This disc sits between a spray gun's body and its air cap. It shares out the air and carries the cap's ring.

- Datum: centre of the disc's rear face, z up, seen from the front. A rubber gasket lies behind it on a 26 mm face.
- Main air arrives through a 5.1 mm hole, 9.1 mm below the centre. It must reach the room round the nozzle's 8.4 mm neck, which it leaves by six 1.6 mm holes.
- Fan air arrives through a 3.5 mm hole, 7 mm below and 6.3 mm to the right. It must pass straight through, apart from the main air.
- The nozzle clamps the disc with a 16 mm flange. Behind the flange is a centring step, 13.5 mm across and 0.8 long.
- The cap's ring has an M27 x 0.75 thread and needs at least 3 mm of it.
- A 2 mm dowel reaches 1.7 mm ahead of the datum, 9.3 mm above the centre.
- 30 a year; air and gun wash.

The thread and the bore are round and share an axis, so the disc is turned from 6061-T6 bar; the slot and holes are milled afterwards, all from the gasket's side.

A 13.6 mm bore fits the nozzle's step and leaves a ring of room round its neck. Main air gets there through a slot 5 mm wide and 3 mm deep. Its 15 mm² is more than the 12 mm² of the six holes, so the slot doesn't throttle them. The slot stops short of the front face.

That settles the thickness: 3 mm of slot and 1.5 mm of floor make 4.5 mm, which also gives the ring six turns of thread, less the chamfers.

Fan air has its own 3.2 mm hole right through. About 1 mm of wall parts it from the bore and 2.2 mm from the slot. A blind 2.1 mm hole, 3 mm deep, takes the dowel and keeps both passages in line.

CAD program (OpenSCAD, mm):

```openscad
// Baffle. The origin is the centre of its rear face; z runs forward along its axis, x points down and y to the right, seen from the front.

$fn = 96;
eps = 0.01;

AIR_Z = -9.1;
HORN_AIR = [6.3, -7];  // the fan air's hole: how far right of the centre and how far above it, seen from the front
HORN_AIR_D = 3.2;
DOWEL_Z = 9.3;
DOWEL_D = 2.1;
DOWEL_DEPTH = 3;
BAFFLE_T = 4.5;
BAFFLE_BORE = 13.6;
RING_THREAD = 27;
BAFFLE_OUTSIDE = [[13, 0], [RING_THREAD / 2, 0.5], [RING_THREAD / 2, BAFFLE_T - 0.5], [13, BAFFLE_T]];
BAFFLE_INSIDE = [[BAFFLE_BORE / 2, BAFFLE_T], [BAFFLE_BORE / 2, 0]];
BAFFLE_SLOT_W = 5;
BAFFLE_SLOT_DEPTH = 3;

// A blind or through hole, drilled forward from the rear face.
module drilled(at, d, depth) {
    translate([at[0], at[1], -eps])
        cylinder(d = d, h = depth + eps);
}

module slot() {
    translate([0, 0, -eps])
        linear_extrude(BAFFLE_SLOT_DEPTH + eps)
            hull()
                for (x = [0, -AIR_Z])
                    translate([x, 0])
                        circle(d = BAFFLE_SLOT_W);
}

difference() {
    rotate_extrude()
        polygon(concat(BAFFLE_OUTSIDE, BAFFLE_INSIDE));
    slot();
    drilled([-HORN_AIR[1], HORN_AIR[0]], HORN_AIR_D, BAFFLE_T + 0.5);
    drilled([-DOWEL_Z, 0], DOWEL_D, DOWEL_DEPTH);
}
```
